The hollow arm of our sheet loader has a hand hole in its top deck near the hinge, used when cables are laid. Close it against dust with something a fitter can take off.

Measured from the hinge axis along the arm, the hole runs from 295 to 485 mm and is 100 mm wide, on the centreline. The deck is flat steel, 10 mm thick and 228 mm wide. The next cover begins at 572 mm. Two fixed sensors look down on the bare deck from only 4 mm above it, 151 mm from the axis and 12 mm across, and the arm swings beneath them; nothing may stand up from the deck where they pass. No load. One per machine, 60 a year.

The sensors decide where this cover starts. They sweep out to 157 mm from the hinge axis, and a 2 mm sheet with M5 button heads on it stands 4.75 mm high, enough to strike them. I start the cover at 175 mm, 18 mm clear.

It ends at 570 mm, 2 mm short of its neighbour, and is 204 mm wide, so it laps the hole by 52 mm at each side and stays within the deck. It is a flat DC01 blank, laser-cut with 4 mm corners.

Four M5 screws at 200 and 545 mm, 88 mm off the centreline, go into threads in the 10 mm deck. Four are enough for a sheet that only keeps dust out, and quick to undo.

CAD program (FreeCAD, mm):

```python
"""Root cover."""

import FreeCAD as App
import Part
from FreeCAD import Vector


def grid(xs, ys):
    return [(x, y) for x in xs for y in ys]


def both(size, centre=0):
    return (centre - size, centre + size)


CLEAR = {4: 4.5, 5: 5.5, 6: 6.6, 8: 9, 10: 11, 12: 13.5, 16: 17.5, 20: 22, 24: 26}
ARM_COVERS = ((175, 570), (572, 1940), (1942, 2205))
COVER_SCREWS = [grid([a + 25 + (b - a - 50) * k / (n - 1) for k in range(n)], both(88)) for (a, b), n in zip(ARM_COVERS, (2, 4, 2))]


def holes(d, places, depth):
    return [Part.makeCylinder(d / 2, depth + 2, Vector(x, y, -1)) for x, y in places]


def box(x0, x1, y0, y1, height, r):
    plate = Part.makeBox(x1 - x0, y1 - y0, height, Vector(x0, y0, 0))
    corners = [e for e in plate.Edges if e.BoundBox.ZLength > height / 2]
    return plate.makeFillet(r, corners)


def arm_cover(k):
    plate = box(*ARM_COVERS[k], -102, 102, height=2, r=4)
    return plate.cut(holes(CLEAR[5], COVER_SCREWS[k], 2))


def make_root_cover():
    return arm_cover(0)


result = make_root_cover()
Part.show(result)
```
